- Rear end of a hand-pulled telescopic slide. It carries the O-ring whose drag holds the slide in place.
- Datum: the rod's end face, against which the piston seats. The rod is 5.95 mm, tapped M3 to a depth of 7.5 mm.
- Tube: 6.7 mm bore, greased. The piston enters through a 7.1 mm root.
- O-ring: 4 × 1.5 mm, EPDM. It needs about 15 % squeeze and should press on the bore even where that is widest.
- At full stroke the piston's front stops on a bush with a 6.2 mm D-shaped hole.
- With the slide closed, a fixed plug lies 16 mm behind the datum.
- Pull up to 6 N; drag wanted 1 to 6 N.
- It must not unscrew in use.
- One for each arm, 10 a year.

The ring's groove decides the piece. Its root is 4.2 mm, so the 4 mm ring sits stretched by 5 %, and its section comes to about 1.475 mm. In the 6.7 mm bore it has 1.25 mm, a squeeze of 15 %. The groove is 2 mm wide, which leaves the ring room to spread.

The body is 6.45 mm across: 0.25 mm of play in the bore, yet too wide for the bush's 6.2 mm hole, so its square front edge is the stop. It is 12 mm long, 4 mm short of the plug, with the groove 3 mm from the back.

I turn it from brass, with stud, land and groove in one chucking so that the ring runs true. The 6 mm M3 stud has a relief of 2.2 mm diameter, where a 6 N pull gives 1.6 MPa. Thread locker keeps it in the rod.

CAD program (FreeCAD, mm):

```python
"""Piston. Carries the drag ring, which holds the extension.

z = 0 is the piston's back; the datum, the rod's end face, is at z = 12, and the stud points along +z.
"""

import FreeCAD as App
import Part
from FreeCAD import Vector

M3 = 3
PISTON_D = 6.45
PISTON_L = 12
GROOVE_W, GROOVE_AT = 2, 3                       # from the piston's back
GROOVE_D = 4.2                                   # stretches the drag ring, so that it presses on the widest drawn bore too
PISTON_STUD, STUD_RELIEF_D, STUD_RELIEF_W = 6, 2.2, 1.1      # M3
BREAK = 0.3


def half_section(points):
    """The section of a turned piece, from (radius, z) corners."""
    corners = [Vector(x, 0, z) for x, z in points]
    return Part.Face(Part.makePolygon(corners + corners[:1]))


r, tip = PISTON_D / 2, PISTON_L + PISTON_STUD
section = half_section([(0, 0), (r - BREAK, 0), (r, BREAK),
                        (r, GROOVE_AT), (GROOVE_D / 2, GROOVE_AT),
                        (GROOVE_D / 2, GROOVE_AT + GROOVE_W), (r, GROOVE_AT + GROOVE_W),
                        (r, PISTON_L), (STUD_RELIEF_D / 2, PISTON_L),
                        (STUD_RELIEF_D / 2, PISTON_L + STUD_RELIEF_W), (M3 / 2, PISTON_L + STUD_RELIEF_W),
                        (M3 / 2, tip - BREAK), (M3 / 2 - BREAK, tip), (0, tip)])
piston = section.revolve(Vector(0, 0, 0), Vector(0, 0, 1), 360)

result = piston
Part.show(result)
```
